This bracket web supports the long side of a horizontal head plate, 106 mm wide and 15 mm thick, that lies on top of a steel post and carries a loader's beam. Take the corner between the post's face and the plate's underside as the datum: the plate runs out 712 mm from it, and the post is a 120 × 140 mm tube with 5 mm walls. The web stands under the middle of the plate, 21.5 mm off the middle of the post's 140 mm face. The beam presses down with up to 3.1 kN, 627 mm out, and the load rises and falls with every trip out and back, 2.4 million times in all. One goes into each loader, 150 a year.

A cantilevered plate wants depth at the post and little at its tip. The web is 8 mm S235, laser-cut and welded to both neighbours. It is 702 mm long, and its sloping edge rises from about 222 mm deep at the post to 32 mm at the tip. Without help from the head plate, the stress peaks about 430 mm out, where the web is 106 mm deep: 3,100 × 197 / (8 × 106² / 6) = 41 MPa.

The end of the weld on the post's 5 mm wall is the sensitive place under repeated load. There the edge turns down through a 75 mm radius and runs on to a nose 4 mm wide, 282 mm below the plate, so that the stiffness fades out. A 10 mm corner cut clears the weld between post and plate. Two round holes, 72 and 50 mm, take out 0.4 kg.

The model, in build123d:

```python
"""Long gusset."""

from functools import cache
from build123d import *

CUT = Mode.SUBTRACT
COLUMN_X = -948
COLUMN_W = 120
SOFT_NOSE = 4  # buttresses and gussets run out to this on the column's wall, and the weld goes round it
HEAD_X = (-1720, -410)
WELD_LAND = 10
COLUMN_FAR = COLUMN_X - COLUMN_W / 2
GUSSET_T, GUSSET_H, GUSSET_TOE, GUSSET_HOLE_Z = 8, 222, 32, 82
GUSSET_TAIL, GUSSET_TAIL_R = 60, 75  # each gusset's run-out down the column
LONG_GUSSET_HOLES = ((50, 72), (144, 50))


def gusset(length, holes):
    knee, tip = (SOFT_NOSE, SOFT_NOSE * (GUSSET_H - GUSSET_TOE) / length - GUSSET_H), -GUSSET_H - GUSSET_TAIL
    with BuildPart() as plate:
        with BuildSketch() as outline:
            Polygon((WELD_LAND, 0), (0, -WELD_LAND), (0, tip), (SOFT_NOSE, tip), knee, (length, -GUSSET_TOE), (length, 0), align=None)
            fillet(outline.vertices().sort_by_distance(knee)[0], GUSSET_TAIL_R)
            for x, d in holes:
                with Locations((x, -GUSSET_HOLE_Z)):
                    Circle(d / 2, mode=CUT)
        extrude(amount=GUSSET_T)
    return plate.part


@cache
def make_long_gusset():
    return gusset(COLUMN_FAR - HEAD_X[0] - WELD_LAND, LONG_GUSSET_HOLES)


result = make_long_gusset()
```
